At the end of a rover's front leg, one part must hold the wheel's drive and the leg's tube at right angles. Datum: its joint face with the drive, on the wheel's axis, z outboard.

- Drive can: 62 mm flange, a spigot of 47.5 x 6 mm with an O-ring, six screws M3 on a 53.6 mm circle.
- The motor reaches in to z = -35 at 40 mm diameter, and its brake to z = -49 at 39 mm. A 12 mm socket block ends at z = -61.
- The socket opens towards -x at z = -55. Its 11.5 mm plug is pushed in from there after assembly; the 7 mm cable then runs into the leg.
- Leg tube: 32 mm outside, along +x at z = -72. It ends 16 mm past the wheel's axis. From that end a slot, 14 mm wide and 26 mm long, is cut in its outboard side; the socket block and the plug reach into it, and the cable enters there.
- Load: 750 N upward at z = -16.
- The wheel's inner hoop, 196 mm in diameter, turns round the joint.
- Sand must stay out. Two a year.

Most of the shape is round about the wheel's axis, so it is turned from 6061 bar with its dome and then milled for the tube and the openings.

A 47.5 mm bore, 53 mm deep, takes the can's spigot and the motor's rear, and leaves a 4.25 mm wall at the 56 mm body. The mouth widens to 62 mm for the six M3 threads. Beyond the bore a 25 mm passage leads on to the tube.

The tube enters a 32.2 mm socket, which leaves a 0.1 mm bond line. The wheel's load acts 56 mm outboard of the tube and twists the joint with 42 N m, under 1 MPa in the adhesive. A 3 mm pin across it sets the angle.

A 24 x 16 mm window faces the motor's socket, so the plug goes in last. A 16 mm bay beside the passage gives the cable room while the plug is drawn back. Six M3 threads stand round the body; the two beside the window hold its cover. All six run through into the bore, so M3 x 5 screws, set in threadlocker, shut the other four against sand.

The part in FreeCAD (millimetres):

```python
"""Front elbow."""

from math import cos, radians, sin, tan

import FreeCAD as App
import Part
from FreeCAD import Vector


def polar(r, angle, z=0):
    return Vector(r * cos(radians(angle)), r * sin(radians(angle)), z)


def ring(r, count, start=0):
    return [polar(r, start + 360 * k / count) for k in range(count)]


DOWN = Vector(0, 0, -1)
PITCH = {3: 0.5, 4: 0.7, 5: 0.8, 6: 1, 8: 1.25}
DRILL_POINT = 118
LEAD = 0.5  # lead-in chamfer
GLUE = 0.1  # bond line

END_DRIVE_X = 448
CAN_D = 62
CAN_WALL = 73
SPIGOT_D = 47.5
TIE_R, TIES = 26.8, 6
MOTOR_L = 56
BRAKE_L = 14
REDUCER_L = 52
MOTOR_FACE = CAN_WALL - REDUCER_L
MOTOR_BACK = MOTOR_FACE - MOTOR_L
BRAKE_BACK = MOTOR_BACK - BRAKE_L
MOTOR_SOCKET = 12
PLUG_AT = BRAKE_BACK - MOTOR_SOCKET / 2
ELBOW_D, ELBOW_BAND, ELBOW_TAPER = 56, 15, 28
SOCKET_FLOOR, SOCKET_WALL, PASSAGE_D = 16, 3, 25  # the tube ends past the axle
ELBOW_SCREWS_AT, ELBOW_SCREWS = -48, range(30, 360, 60)  # six round each elbow; the two beside the window hold the cover
WINDOW, WINDOW_R, WINDOW_FLOOR = (24, 16), 4, 8
BAY_D, BAY_AT = 16, 13  # beside the passage, down to the tube's axis: the cable moves into it while its plug is drawn back
FRONT_X = 376
TUBE_D = 32
CLOCK_D = 3
ELBOW_CLOCK_AT = 12


def turned(points):
    """A round piece about Z from half its section: radius and height."""
    path = [Vector(r, 0, z) for r, z in points]
    face = Part.Face(Part.makePolygon(path + path[:1]))
    return face.revolve(Vector(0, 0, 0), Vector(0, 0, 1), 360)


def tapped_hole(d, depth):
    """The room that a drill and a tap leave, going down from the origin."""
    r = d / 2
    core = r - PITCH[d] / 2
    drilled = depth + 3 * PITCH[d]
    tip = drilled + core / tan(radians(DRILL_POINT / 2))
    return turned([(0, 0), (r, 0), (r, -depth), (core, -depth), (core, -drilled), (0, -tip)])


def elbow_holes(reach):
    tie = tapped_hole(3, 8)
    cutters = [tie.translated(p) for p in ring(TIE_R, TIES, 30)]
    depth = ELBOW_D / 2 - SPIGOT_D / 2 + 0.5
    for a in ELBOW_SCREWS:
        cutters.append(Part.makeCylinder(3 / 2, depth, polar(ELBOW_D / 2, a, ELBOW_SCREWS_AT), polar(-1, a)))
    for s in (-1, 1):
        cutters.append(Part.makeCylinder(CLOCK_D / 2, ELBOW_D / 4, Vector(ELBOW_CLOCK_AT, s * ELBOW_D / 2, -reach), Vector(0, -s, 0)))
    return cutters


def drive_mouth(room):
    """The end that takes the drive, from the floor of the motor's room round to the foot of the taper."""
    return [
        (SPIGOT_D / 2, -room),
        (SPIGOT_D / 2, -LEAD),
        (SPIGOT_D / 2 + LEAD, 0),
        (CAN_D / 2 - LEAD, 0),
        (CAN_D / 2, -LEAD),
        (CAN_D / 2, -ELBOW_BAND),
        (ELBOW_D / 2, -ELBOW_TAPER),
    ]


def elbow_passage(reach):
    return reach - TUBE_D / 4


def elbow_room(reach):
    return reach - TUBE_D / 2 - SOCKET_WALL


def elbow_blank(reach):
    passage, room = elbow_passage(reach), elbow_room(reach)
    body = turned([(0, -passage), (PASSAGE_D / 2, -passage), (PASSAGE_D / 2, -room), *drive_mouth(room), (ELBOW_D / 2, -reach), (0, -reach)])
    dome = Part.makeSphere(ELBOW_D / 2, Vector(0, 0, -reach), Vector(0, 0, 1), -90, 0, 360)
    return body.fuse(dome).removeSplitter()


reach = END_DRIVE_X - FRONT_X

part = elbow_blank(reach)
part = part.cut(Part.makeCylinder(TUBE_D / 2 + GLUE, SOCKET_FLOOR + ELBOW_D, Vector(-SOCKET_FLOOR, 0, -reach), Vector(1, 0, 0)))

height, width = WINDOW
window = Part.makeBox(ELBOW_D, width, height, Vector(-WINDOW_FLOOR - ELBOW_D, -width / 2, PLUG_AT - height / 2))
window = window.makeFillet(WINDOW_R, [e for e in window.Edges if e.BoundBox.XLength > ELBOW_D / 2 and e.BoundBox.YLength < 1 and e.BoundBox.ZLength < 1])
part = part.cut(window)

r = BAY_D / 2
bay = Part.Wire([
    Part.LineSegment(Vector(-BAY_AT, -r, 0), Vector(0, -r, 0)).toShape(),
    Part.Arc(Vector(0, -r, 0), Vector(r, 0, 0), Vector(0, r, 0)).toShape(),
    Part.LineSegment(Vector(0, r, 0), Vector(-BAY_AT, r, 0)).toShape(),
    Part.Arc(Vector(-BAY_AT, r, 0), Vector(-BAY_AT - r, 0, 0), Vector(-BAY_AT, -r, 0)).toShape(),
])
part = part.cut(Part.Face(bay).extrude(DOWN * reach))

for cutter in elbow_holes(reach):
    part = part.cut(cutter)

result = part.removeSplitter()
Part.show(result)
```
